- Covers the hip drive at the top of a humanoid's right thigh.
- Datum: hip pitch axis at the leg's middle; x outward, y back, z up.
- Drive: a drum 124 mm across round that axis, from x = −26 to 43 with its screw heads. Its plug reaches down to z = −70. It gives off heat.
- Bracket: a plate whose outer face is x = −26, with holes for 2.9 mm screws at y = ±52, z = −60, driven from the inner side.
- A separate dark rim takes over inward of x = −22, down to z = −86.
- The thigh's cover starts at z = −100.5 and turns 60° each way under this one.
- Room: above the axis 77 mm round it, where the pelvis cover is arched for the hip at full roll; below it 80 mm fore and aft; out to x = 70.
- Only knocks and handling load it.
- 100 a year.

Heat and a turning neighbour shape this shell. It is a round hood of 76 mm radius with walls of 2.5 mm, which leaves 11.5 mm of air round the drive. The rear wall has 52 holes of 4.4 mm to let warm air out. The lower edge is level and ends 1 mm above the thigh's cover, so the thigh can turn under it.

Two pillars reach inward to the bracket's plate and take the thread-forming screws from behind it. No screw shows on the outside. The vents are cut from y = 58 outward, 2.4 mm clear of the rear pillar. Cut from y = 40, five of them would run on through it, and two of these would leave little more than a quarter of its section.

It is sintered from PA12 powder and painted. The vents run fore and aft, across the way that the hood would leave a mould. That mould would need a moving core, which 100 pieces a year wouldn't repay. The powder process needs no draft and no tool.

The part in build123d (millimetres):

```python
"""Right hip cover. The left one is drawn, with x outward, and mirrored at the end: in the result, outward is -x."""

import math
from functools import cache
from build123d import *

HIP_DROP = 100  # from the seam between this cover and the thigh's to the hip pitch axis
WALL = 2.5  # of every cover
DRAFT = 1  # degrees, on the moulded covers; their pins have 0.6
HIP_R, HIP_FACET_R = 76, 48  # the round top of the thigh, and its flat outer facet
HIP_X = (-34, -22, 43, 67)  # inner face, edge of the dark rim, start of the bevel, facet
HIP_CHAMFER = 9.5  # of the dark rim, which passes the waist drive at full roll
PITCH = {2: 0.4, 2.5: 0.45, 3: 0.5, 4: 0.7, 5: 0.8, 6: 1, 8: 1.25}
CLEARANCE = {2: 2.4, 2.2: 2.6, 2.5: 2.9, 2.9: 3.4, 3: 3.4, 4: 4.5, 4.2: 4.8, 5: 5.5, 6: 6.6, 8: 9}
COUNTERBORE = {2: 4.4, 2.2: 4.6, 2.5: 5.1, 2.9: 6.2, 3: 6.2, 4: 7.8, 4.2: 8.6, 5: 9.4, 6: 11, 8: 14.5}
LENGTHS = (4, 5, 6, 8, 10, 12, 14, 16, 18, 20, 22, 25, 28, 30, 35, 40, 45, 50)
TAPPING_LENGTHS = (6.5, 9.5, 13, 16, 19, 22, 25, 32, 38)
X, Y, Z = Vector(1, 0, 0), Vector(0, 1, 0), Vector(0, 0, 1)
FAR = 400


def sin(angle):
    return math.sin(math.radians(angle))


def cos(angle):
    return math.cos(math.radians(angle))


def tan(angle):
    return math.tan(math.radians(angle))


def both(points):
    """The right half of a symmetric outline, completed by its mirror image."""
    return [*points, *((-p[0], *p[1:]) for p in reversed(points) if p[0])]


def outline(corners):
    """A face in XY from corners (u, v) or (u, v, radius); a negative radius is a chamfer."""
    edges, ends = [], []
    for before, corner, after in zip([corners[-1], *corners], corners, [*corners[1:], corners[0]]):
        point = Vector(corner[:2])
        back, on = (Vector(before[:2]) - point).normalized(), (Vector(after[:2]) - point).normalized()
        radius, half = corner[2] if len(corner) > 2 else 0, back.get_angle(on) / 2
        run = radius * cos(half) / sin(half) if radius > 0 else -radius
        middle = point + (back + on).normalized() * (radius / sin(half) - radius) if radius > 0 else None
        ends.append((point + back * run, middle, point + on * run))
    for (start, middle, end), following in zip(ends, [*ends[1:], ends[0]]):
        if (end - start).length > 1e-6:
            edges.append(Edge.make_line(start, end) if middle is None else Edge.make_three_point_arc(start, middle, end))
        if (following[0] - end).length > 1e-6:
            edges.append(Edge.make_line(end, following[0]))
    return Face(Wire(edges))


def prism(face, axis, start, end):
    """A sketch drawn out along an axis. Its u and v are y and z for X, x and z for Y, x and y for Z."""
    plane = Plane.YZ if axis == X else Plane.XZ if axis == Y else Plane.XY
    return Solid.extrude(face.moved(Location(plane)).translate(axis * start), axis * (end - start))


def block(x0, x1, y0, y1, z0, z1):
    return Solid.make_box(x1 - x0, y1 - y0, z1 - z0, Plane((x0, y0, z0)))


def rod(at, way, d, start, end):
    """A cylinder on the line through a point, between two distances along it."""
    return Solid.make_cylinder(d / 2, end - start, Plane(Vector(at) + way * start, z_dir=way))


def taper(at, way, d, start, end, draft=0.6):
    """The same with draft: it grows from d at its start."""
    return Solid.make_cone(d / 2, d / 2 + (end - start) * tan(draft), end - start, Plane(Vector(at) + way * start, z_dir=way))


def turned(profile, at=(0, 0, 0), way=Z):
    """A solid of revolution from corners (radius, height) or (radius, height, fillet)."""
    return Solid.revolve(outline(profile).moved(Location(Plane.XZ)), 360, Axis.Z).moved(Location(Plane(at, z_dir=way)))


def point_in(place, point):
    return (place * Pos(point)).position


def way_in(place, way):
    return point_in(place, way) - place.position


def join(*solids):
    add(list(solids), clean=False)


def cut(*solids):
    add(list(solids), mode=Mode.SUBTRACT, clean=False)


class Bolts:
    """A set of screws: points on the joint face, the way to their heads, the grip under the heads and the depth of the counterbores."""

    def __init__(self, points, way, size, grip, sink=0.0, kind="Cap screw", bite=1.5):
        self.points, self.way, self.size, self.grip, self.sink, self.kind, self.bite = [Vector(p) for p in points], way, size, grip, sink, kind, bite
        self.length = min(n for n in (TAPPING_LENGTHS if kind == "Tapping screw" else LENGTHS) if n >= grip + bite * size)

    def moved(self, place):
        return Bolts([point_in(place, p) for p in self.points], way_in(place, self.way), self.size, self.grip, self.sink, self.kind, self.bite)

    def rods(self, d, start, end):
        return [rod(p, self.way, d, start, end) for p in self.points]

    def clearance(self):
        if self.kind == "Countersunk screw":  # its grip runs to the top of its head
            r, top, rim = CLEARANCE[self.size] / 2, self.grip + self.sink, 1.12 * self.size + self.sink
            return [turned([(0, -0.5), (r, -0.5), (r, top - rim + r), (rim, top), (0, top)], p, self.way) for p in self.points]
        holes = self.rods(CLEARANCE[self.size], -0.5, self.grip + 0.5)
        return holes + self.rods(COUNTERBORE[self.size], self.grip, self.grip + self.sink) if self.sink else holes

    def tapped(self, depth=0.0):
        """The thread, and under it the tap drill's hole; in plastic, the pilot hole. With a depth, a thread right through."""
        if depth:
            return self.rods(self.size, -depth, 0.5)
        if self.kind == "Tapping screw":
            return self.rods(round(0.78 * self.size, 1), self.grip - self.length - 1, 0.5)
        thread = math.ceil(2 * (self.length - self.grip + 1.5 * PITCH[self.size])) / 2
        return self.rods(self.size, -thread, 0.5) + self.rods(self.size - PITCH[self.size], -thread - 2 * PITCH[self.size], 0)

    def threads(self):
        """The same holes as a bought part lists them."""
        depth = self.length - self.grip + 1.5 * PITCH[self.size]
        return [{"male": False, "d": self.size, "pitch": PITCH[self.size], "from": list(p), "to": list(p - self.way * depth)} for p in self.points]

    def bosses(self, start=0.0):
        """Pillars in a cover, under the screws' heads."""
        return self.rods(COUNTERBORE[self.size] + 3.2, start, 170)

    def pillars(self):
        """Pillars in a cover, for the screws' tips."""
        return self.rods(2.5 * self.size, -170, 0)

    def moulded_bosses(self):
        """With draft: a slim foot, and a tube round the well."""
        step, d = max(self.grip - 3, 0), COUNTERBORE[self.size] + 3.2
        return [taper(p, self.way, d, step, 170, DRAFT) for p in self.points] + [taper(p, self.way, 2 * self.size, 0, step + 1) for p in self.points if step]

    def wells(self):
        """Down a moulded boss, to the screws' heads."""
        return [taper(p, self.way, COUNTERBORE[self.size], self.grip, 170) for p in self.points]


@cache
def hip_body(wall=0.0):
    inner, _, bevel, facet = HIP_X
    drop = HIP_DROP + 20
    profile = [(0, inner + wall), (HIP_R - wall, inner + wall, 0.6 * wall - HIP_CHAMFER), (HIP_R - wall, bevel - wall / 2, 12), (HIP_FACET_R - wall / 2, facet - wall, 12), (0, facet - wall)]
    top = turned(profile, way=X) & block(-FAR, FAR, -FAR, FAR, 0, FAR)
    skirt = prism(outline([(x, r, *rest) for r, x, *rest in both(profile[1:-1])]), Z, -drop, 0)
    ledge = prism(outline([(-55 + wall, -48, 30), (-42 + wall, wall - HIP_R, 6), (-20, wall - HIP_R), (-20, HIP_R - wall), (-42 + wall, HIP_R - wall, 6), (-55 + wall, 48, 30)]), Z, -drop, -87 - wall)
    return top.fuse(skirt, ledge).clean().cut(block(-FAR, FAR, -FAR, FAR, -FAR, 0.5 - HIP_DROP - wall))


def vent(way, x, z, columns, rows, pitch, d, start=40):
    """A staggered field of round holes with its corners left out, through the front or the rear of a cover, from start outward."""
    spots = [(x + (i - (columns - 1) / 2) * pitch * 0.8, z + (j - (rows - 1) / 2 + (i % 2 - 0.5) / 2) * pitch) for i in range(columns) for j in range(rows)
             if not (i in (0, columns - 1) and j in (0, rows - 1))]
    return [rod((u, 0, v), way, d, start, 100) for u, v in spots]


HIP_MOUNT_X = -26
HIP_COVER_SCREWS = Bolts([(HIP_MOUNT_X, y, -60) for y in (-52, 52)], -X, 2.9, 5, 3.5, "Tapping screw", 2.2)


def hip_rim_room(gap):
    """The dark rim's share of the thigh's top."""
    return block(-FAR, HIP_X[1] + gap, -FAR, FAR, -86 - gap, FAR)


def make_left_hip_cover():
    with BuildPart() as part:
        join(hip_body())
        cut(hip_body(WALL).cut(*HIP_COVER_SCREWS.pillars()), hip_rim_room(0), block(-FAR, HIP_X[1], -60, 60, -FAR, 0))
        join(*HIP_COVER_SCREWS.rods(7, -6, 0))
        cut(*HIP_COVER_SCREWS.tapped(), *vent(Y, 6, -14, 4, 14, 8, 4.4, 58))  # the vents start beyond the rear pillar
    return part.part


def both_sides(**angles):
    return {f"{side} {name.replace('_', ' ')}": angle for side in ("left", "right") for name, angle in angles.items()}


def grip(angle):
    return both_sides(index_finger=angle, middle_finger=angle, ring_finger=angle, little_finger=angle, thumb=min(angle, 0) / 6, thumb_swing=min(angle, 0))


piece = make_left_hip_cover()

with BuildPart() as part:
    join(piece.mirror(Plane.YZ))

result = part.part
```
